- Stands beside a 10 kV disconnector. It closes the side between the switchgear's frame and a steel screen in front, and carries one edge of an insulating shelf.
- Datum: the frame's front face, the shelf's underside, and the shield's own inner face.
- The frame offers a 30 mm wide steel flange in its front face. The screen is 585 mm in front; the frame, shield included, is lowered in behind it, so they must not touch.
- Cover the side down to at least 520 mm below the shelf.
- Shelf: 6 mm thick, held by two M6 × 12 bolts from above, 300 and 540 mm in front of the frame and 14 mm inward of the shield.
- Live bars stand 130 to 135 mm in front of the frame, their edges 147 mm inward. Keep 120 mm of air.
- A hand may lean on the shelf's edge with 250 N.

It is a flat sheet with one folded ledge, laser-cut from 3.04 mm S235, welded by its rear edge to the frame's flange and painted with it.

The sheet reaches 579 mm forward, which leaves 6 mm to the screen once the frame is in place. It hangs 553 mm below the shelf, past the height asked for.

Along the front the top edge bends inward into a ledge 25 mm wide and 300 mm long. The two shelf bolts screw into M6 threads in it, so they can be driven from above without nuts. The ledge starts only 270 mm in front of the frame. There its tip is about 180 mm from the nearest bar, well over the 120 asked for.

If 250 N rests on the ledge's tip and only 50 mm of its length helps, the bend sees 250 × 25 / 77 mm³ = 81 MPa.

The model, in OpenSCAD:

```openscad
// Rear shield. x points forward, and the frame's front face is at x = -675.
// The shield's inner face is at y = 0, and inward is -y. The shelf's underside is at z = 348.

$fn = 96;
eps = 0.01;

STOUT = 3.04;
HV_X = 250;
SHELF_Z = 1300;
SHELF_LEDGE = 25;
SHELF_LEDGE_X = [520, 820];
SHELF_SCREW_IN = 14;
SHELF_SCREW_X = [550, 790];
SCREEN_X = 835;
EARTH_DRIVE = [925, 952];
MAIN_DRIVE = [925, 832];
DRIVE_DROP = EARTH_DRIVE[1] - MAIN_DRIVE[1];
DRIVE_MARGIN = 85;

start = HV_X - EARTH_DRIVE[0];
end = SCREEN_X - 2 * STOUT - EARTH_DRIVE[0];
near = SHELF_LEDGE_X[0] - EARTH_DRIVE[0];
far = SHELF_LEDGE_X[1] - EARTH_DRIVE[0];
screws = [for (x = SHELF_SCREW_X) x - EARTH_DRIVE[0]];
top = SHELF_Z - EARTH_DRIVE[1];
foot = -DRIVE_DROP - DRIVE_MARGIN;
root = top - 3 * STOUT;

// Points of an arc about c, from angle a to angle b.
function arc(c, r, a, b, n = $fn / 4) =
    [for (i = [0:n]) let (w = a + (b - a) * i / n) c + r * [cos(w), sin(w)]];

// The upright sheet, with its top edge cut down beside the ledge.
module plate() {
    translate([0, STOUT, 0])
        rotate([90, 0, 0])
            linear_extrude(STOUT)
                polygon([
                    [start, foot], [end, foot], [end, root],
                    [near - 5, root], [near - 5, top], [start, top]
                ]);
}

// The ledge that is bent from the top of the sheet, inside radius STOUT.
module ledge() {
    bend = [-STOUT, top - 2 * STOUT];
    translate([near, 0, 0])
        rotate([90, 0, 90])
            linear_extrude(far - near)
                polygon(concat(
                    [[STOUT, root - eps]],
                    arc(bend, 2 * STOUT, 0, 90),
                    [[-SHELF_LEDGE, top], [-SHELF_LEDGE, top - STOUT]],
                    arc(bend, STOUT, 90, 0),
                    [[0, root - eps]]
                ));
}

difference() {
    union() {
        plate();
        ledge();
    }
    for (x = screws)
        translate([x, -SHELF_SCREW_IN, top - STOUT - eps])
            cylinder(d = 6, h = STOUT + 2 * eps);
}
```
